This bracket holds a tug's vertical tow pin and its drive.
- Datum: pin axis, and the top of two rails that begin 47 mm ahead and behind. Their M6 nuts lie at x = -46 and 20, y = ±64.
- Pin bush: 40 mm sleeve, 62 mm flange on top, four M5 screws at ±18.
- Worm gearmotor on the +x side: shaft 61 mm down, in a 13 mm boss that stands 1 mm proud; M4 screws at y = ±15, 48 and 96 mm down. Its crank works between x = 37 and 49.
- Lifting plate: travels from 48 to 93 mm down. A 12 mm tab at its -x end must be kept from turning.
- Two M12 switches sense that plate from -x, at y = 29, 50 and 95 mm down.
- Spring seat: fits between x = -85 and 50; M6 screws at y = ±30, 118 mm down.
- Load: 1,300 N lengthwise on the pin, 55 mm up.
- Bench-built, then lowered in as one unit.

Bush, gearmotor, switches and guide must keep their places relative to one another, so one sheet holds them all. I laser-cut it from 4.76 mm S235, bend it to an upturned U and zinc plate it.

The U is 88 mm wide and drops between the rails. Two flat tongues, 94 mm wide, reach out over the rails and are cut clear of the bends. The pin's load tips the frame with 1,300 × 55 = 71.5 N m, or 560 N on each row of screws 128 mm apart. That bends the plate at about 35 MPa beside the bush's flange.

One leg carries the gearmotor on countersunk screws, so that the crank can pass inside. The other has a 12.8 mm slot for the tab, open at the bottom so that the lifting plate enters from below. It also holds both switches, with 6.5 mm holes through which a driver reaches the motor's screws.

CAD program (OpenSCAD, mm):

```openscad
// Pin frame. An upturned U whose tongues lie on the frame's rails; z is the height above the floor.

$fn = 96;
eps = 0.01;

PLATE_T = 4.76;
PLATE_R = 5;
CLEAR_M4 = 4.5;
CLEAR_M6 = 6.6;
SINK_D = 9;
PIN_STROKE = 45;
RAIL_Z = 257;  // top of the two rails, the datum
PIN_FRAME_X = [-85, 50];  // inner faces of the legs
PIN_FRAME_W = 88;  // their width
PIN_FRAME_Z = 128;  // and lower edge
PIN_TONGUE = [-60, 34, 74];  // from x, to x, reach along y
PIN_FRAME_SCREWS = [for (x = [-46, 20], s = [-1, 1]) [x, s * 64]];
PIN_BUSH_D = 40;
PIN_BUSH_SCREWS = [for (s = [-1, 1], t = [-1, 1]) [s * 18, t * 18]];
LIFT_Z = 209;  // top of the lifting plate, pin raised
TAB_W = 12;
THROW = PIN_STROKE / 2;
BEARING_626_D = 19;
CRANK_Z = LIFT_Z + BEARING_626_D / 2 - THROW;
WORM_SCREWS = [for (y = [-15, 15], z = [-35, 13]) [y, CRANK_Z + z]];
SWITCH_HOLE = 12.5;
PIN_SENSORS = [[29, LIFT_Z - PLATE_T / 2], [29, LIFT_Z - PLATE_T / 2 - PIN_STROKE]];
SEAT_SCREWS = [[-30, 139], [30, 139]];

far = PIN_FRAME_X[0];
near = PIN_FRAME_X[1];

// Upright area with its two top corners rounded.
module arch(x0, x1, bottom, top, r) {
    hull() {
        for (x = [x0 + r, x1 - r])
            translate([x, top - r]) circle(r);
        translate([x0, bottom]) square([x1 - x0, 1]);
    }
}

// Section of the bent sheet; PLATE_R is the inside radius.
module bent_section() {
    difference() {
        arch(far - PLATE_T, near + PLATE_T, PIN_FRAME_Z, RAIL_Z + PLATE_T, PLATE_R + PLATE_T);
        arch(far, near, PIN_FRAME_Z - eps, RAIL_Z, PLATE_R);
    }
}

module rounded_rectangle(w, h, r) {
    offset(r) square([w - 2 * r, h - 2 * r], center = true);
}

module circles(points, d) {
    for (p = points)
        translate(p) circle(d = d);
}

// Cuts a (y, z) drawing through the leg whose lower x face is at x.
module through_leg(x) {
    translate([x - eps, 0, 0])
        rotate([90, 0, 90])
            linear_extrude(PLATE_T + 2 * eps) children();
}

// Countersunk hole along +z, its head at z = 0.
module countersink_hole(d, sink_d, depth) {
    sink = (sink_d - d) / 2;  // 90 degrees
    translate([0, 0, -eps]) {
        cylinder(d = d, h = depth + 2 * eps);
        cylinder(r1 = sink_d / 2 + eps, r2 = d / 2, h = sink + eps);
    }
}

difference() {
    union() {
        rotate([90, 0, 0])
            linear_extrude(PIN_FRAME_W, center = true) bent_section();
        translate([(PIN_TONGUE[0] + PIN_TONGUE[1]) / 2, 0, RAIL_Z])
            linear_extrude(PLATE_T)
                rounded_rectangle(PIN_TONGUE[1] - PIN_TONGUE[0], 2 * PIN_TONGUE[2], 5);
    }

    translate([0, 0, RAIL_Z - eps])
        linear_extrude(PLATE_T + 2 * eps) {
            circle(PIN_BUSH_D / 2 + 0.15);
            circles(PIN_BUSH_SCREWS, 5);  // tapped M5
            circles(PIN_FRAME_SCREWS, CLEAR_M6 + 0.9);
        }

    // guide slot, switches, and holes for the driver
    through_leg(far - PLATE_T) {
        translate([0, LIFT_Z + 3 - LIFT_Z / 2])
            rounded_rectangle(TAB_W + 0.8, LIFT_Z, 2);
        circles(PIN_SENSORS, SWITCH_HOLE);
        circles(WORM_SCREWS, 6.5);
        circles(SEAT_SCREWS, CLEAR_M6 + 0.4);
    }

    through_leg(near) {
        circles([[0, CRANK_Z]], 14);
        circles(SEAT_SCREWS, CLEAR_M6 + 0.4);
    }
    for (p = WORM_SCREWS)
        translate([near, p[0], p[1]])
            rotate([90, 0, 90]) countersink_hole(CLEAR_M4, SINK_D, PLATE_T);
}
```
